A shoe sole stands on these: small studs that bite into the tread of a flat bike pedal. There are 20 on each pedal, so 2,000,000 a year, and each must cost next to nothing.

Each one goes into a cast aluminium rail from above. The rail offers a flat pad 6.4 mm across and, square to it, an M4 x 0.7 threaded hole with a countersink 4.4 mm wide. The thread starts 0.7 mm below the pad; down to there the hole is plain, 4 mm wide under the countersink. At the thinnest pad the metal is 4.2 mm deep, with an open window behind. The stud should stand 4.5 to 6 mm above the pad.

The worst load is a scraping shoe: 200 N sideways at the very top. Studs wear and hit stones, so a rider must be able to change one with a common tool, even when it is battered. Expect wet, salt and grit.

Two million a year points to cold heading: C10C wire, headed in two blows, thread rolled and barrel plated.

The side load sets the shape. At 5 mm height, 200 N makes 1 N m at the pad. A 6.5 mm flange seated on the pad turns this into a pull of about 1,000 / 3.2 = 310 N in the shank, instead of bending the thread.

Above the flange is a 4 mm hexagon, 1.7 mm tall, for a common socket. It lies below the tip, so wear and knocks on the tip leave it usable. Then a cone narrows to a 2.5 mm tip with a 0.2 mm rounded edge, small enough to bite.

The shank is 4.2 mm, the depth of the thinnest rail. Its thread stops one pitch short of the flange, at a 3.55 mm neck, so that the flange can seat. That leaves only about 3.3 mm of thread, little for M4, so thread locker is needed.

The part in FreeCAD (millimetres):

```python
"""Traction pin."""

import math

import FreeCAD as App
import Part
from FreeCAD import Vector

PIN_H, FLANGE_D, FLANGE_T, PIN_AF, PIN_HEX_H, PIN_TIP_D = 5, 6.5, 0.5, 4, 2.2, 2.5
PIN_THREAD, PIN_PITCH, PIN_SHANK, PIN_NECK_D = 4, 0.7, 4.2, 3.55


def turned(points):
    """A solid of revolution from (radius, height) corners."""
    outline = Part.makePolygon([Vector(x, 0, z) for x, z in points + points[:1]])
    return Part.Face(outline).revolve(Vector(0, 0, 0), Vector(0, 0, 1), 360)


r, neck, cone = PIN_THREAD / 2, PIN_NECK_D / 2, PIN_AF / 2 - 0.05
pin = turned([(0, -PIN_SHANK), (neck - 0.2, -PIN_SHANK), (r, 0.45 - PIN_SHANK), (r, -PIN_PITCH), (neck, -PIN_PITCH), (neck, 0),
              (FLANGE_D / 2, 0), (FLANGE_D / 2, FLANGE_T), (cone, FLANGE_T), (cone, PIN_HEX_H), (PIN_TIP_D / 2, PIN_H), (0, PIN_H)])
hex_r = PIN_AF / 2 / math.cos(math.pi / 6)
corners = [Vector(hex_r * math.cos(i * math.pi / 3), hex_r * math.sin(i * math.pi / 3), FLANGE_T) for i in range(6)]
hexagon = Part.Face(Part.makePolygon(corners + corners[:1])).extrude(Vector(0, 0, PIN_HEX_H - FLANGE_T))
pin = pin.fuse(hexagon).removeSplitter()
pin = pin.makeFillet(0.2, [e for e in pin.Edges if e.BoundBox.ZMin > PIN_H - 0.01])

result = pin
Part.show(result)
```
